Background: an upright light in the front of a robot's flared plastic skirt shows which way it is about to go. This part covers the light.

Positions are from the robot's middle and the floor:
- Recess: seen from the front, an upright slot with round ends, 113 × 19 mm, centred 112 mm to the left and 186 mm up. It is 1.6 mm deep, with a ledge round an opening of 106 × 12 mm. Its walls run straight fore and aft.
- Skin at that centre line: about 282, 252 and 222 mm ahead of the middle at heights of 130, 186 and 242 mm. It also falls back about 25 degrees toward the side.
- An LED strip, 10 mm wide and 96 mm long seen from the front, sticks to the part's back. Its LEDs are 16.7 mm apart.
- Single LEDs should not show as dots.
- Knocks from luggage, daily wiping, no visible screws.
- 1,500 a year.

The lens must follow a skin that curves both ways, spread the light and survive suitcases. A moulding in translucent polycarbonate suits all three; a cut flat sheet would not lie on the ledge.

Seen from the front it is a slot of 112 × 18 mm, which leaves 0.5 mm all round in the recess. Its edges run fore and aft like the recess walls, so it goes in from the front. Without draft, these edges would drag in the mould: over their depth of about 4 mm they narrow by 1 degree toward the front, 0.07 mm on each side. The draft starts from a plane that leans with the skin. From an upright plane it would add up over the 60 mm by which the foot lies ahead of the top, and leave the foot about 1 mm narrower on each side.

The back lies 1.5 mm under the skin. The recess is 1.6 mm deep, so 0.1 mm is left for adhesive on the ledge, and no screw shows. The front follows the skin 2 mm outside it, which makes the lens 3.5 mm thick. Left sharp, the rim that stands proud would have corners down to about 60 degrees, which can scratch a hand and catch a suitcase. It is rounded to 1 mm.

The back is smooth and has no ribs. The LED strip sticks straight to it through the 12 mm opening, with 1 mm to spare on each side. So close behind the lens, single LEDs show as dots: they are 16.7 mm apart but only 3.6 mm behind the lens's face, and an even light takes about as much depth as spacing. With that strip, the light misses the need. The strip's designer is therefore asked for a chip-on-board one of the same width, voltage and data signal, with at least 480 chips a metre. That puts them 2.1 mm apart, for which 3.6 mm is deep enough. How even that looks is to be tested.

The part in CadQuery (millimetres):

```python
"""Left skirt lens."""

import math
import cadquery as cq


def tan(angle):
    return math.tan(math.radians(angle))


DRAFT = 1
PANE_T = 1.5
SKIRT_ROWS = (
    (90, 308, 275, 240, 2.7, 3),
    (120, 302, 270, 239.5, 2.65, 2.9),
    (150, 290, 260, 239, 2.52, 2.7),
    (185, 273, 248, 238.3, 2.33, 2.4),
    (232, 252, 240, 237.4, 2.1, 2.1),
    (285, 241, 237.5, 236.3, 2, 2),
    (340, 235, 235, 235, 2, 2),
)
OUTLINE_POINTS = 48
LIGHT_Y, LIGHT_Z, LIGHT_L, LIGHT_W = 112, 186, 112, 18
LIGHT_X, LIGHT_LEAN = 250, (1, tan(25), 60 / 112)  # the middle of the lens's back, and the way it faces
PROUD, RIM_R = 2, 1  # the lens stands proud of the skin, so its rim is round


def row_at(rows, z):
    """The sizes at a height, on a smooth curve through the rows."""
    k = min(max(sum(row[0] <= z for row in rows) - 1, 0), len(rows) - 2)
    step = rows[k + 1][0] - rows[k][0]
    t = (z - rows[k][0]) / step

    def slope(j, i):
        low, high = rows[max(j - 1, 0)], rows[min(j + 1, len(rows) - 1)]
        return (high[i] - low[i]) / (high[0] - low[0]) * step

    return [
        (1 + 2 * t) * (1 - t) ** 2 * rows[k][i]
        + t * (1 - t) ** 2 * slope(k, i)
        + t * t * (3 - 2 * t) * rows[k + 1][i]
        + t * t * (t - 1) * slope(k + 1, i)
        for i in range(1, 6)
    ]


def plan_point(row, angle):
    """The point of a superelliptic plan at a bearing from the front."""
    front, rear, half, full_front, full_rear = row
    c, s = math.cos(math.radians(angle)), math.sin(math.radians(angle))
    reach, n = (front, full_front) if c > 0 else (rear, full_rear)
    return cq.Vector(c, s, 0) * ((abs(c) / reach) ** n + (abs(s) / half) ** n) ** (-1 / n)


def plan_normal(row, angle):
    return (plan_point(row, angle + 0.1) - plan_point(row, angle - 0.1)).normalized().cross(cq.Vector(0, 0, 1))


def skin_point(rows, z, angle, inset=0):
    row = row_at(rows, z)
    normal = plan_normal(row, angle)
    lean = (plan_point(row_at(rows, z + 0.5), angle) - plan_point(row_at(rows, z - 0.5), angle)).dot(normal)
    return plan_point(row, angle) - normal * (inset * math.hypot(1, lean)) + cq.Vector(0, 0, z)


BEARINGS = [360 * k / OUTLINE_POINTS - 90 for k in range(OUTLINE_POINTS)]


def ring(points):
    spline = cq.Edge.makeSpline(points, periodic=True, parameters=list(range(len(points) + 1)))
    return cq.Wire.assembleEdges([spline])


def skin_loft(rows, inset, count):
    heights = [rows[0][0] + (rows[-1][0] - rows[0][0]) * k / (count - 1) for k in range(count)]
    return cq.Solid.makeLoft([ring([skin_point(rows, z, a, inset) for a in BEARINGS]) for z in heights])


def bell(inset):
    """The flared base."""
    return cq.Workplane(obj=skin_loft(SKIRT_ROWS, inset, 26))


def drafted_light():
    """A block that narrows toward the front, from a plane that leans like the lens's back."""
    outlines = []
    for ahead in (-10, 10):
        grow = -ahead * tan(DRAFT)
        leaning = cq.Plane(origin=(LIGHT_X + ahead, LIGHT_Y, LIGHT_Z), normal=LIGHT_LEAN)
        block = (
            cq.Workplane("YZ", origin=(100, LIGHT_Y, LIGHT_Z))
            .slot2D(LIGHT_L + 2 * grow, LIGHT_W + 2 * grow, 90)
            .extrude(300)
            .intersect(cq.Workplane(leaning).rect(1000, 1000).extrude(500))
        )
        outlines.append(block.faces("<X").val().outerWire())
    return cq.Workplane(obj=cq.Solid.makeLoft(outlines, True))


# A window that follows the skin between two insets
lens = drafted_light().intersect(bell(-PROUD)).cut(bell(PANE_T))

# front and back are the largest faces
front = lens.faces().sort(lambda f: f.Area())[-2:].sort(lambda f: f.Center().x)[-1]
result = front.edges().fillet(RIM_R)
```
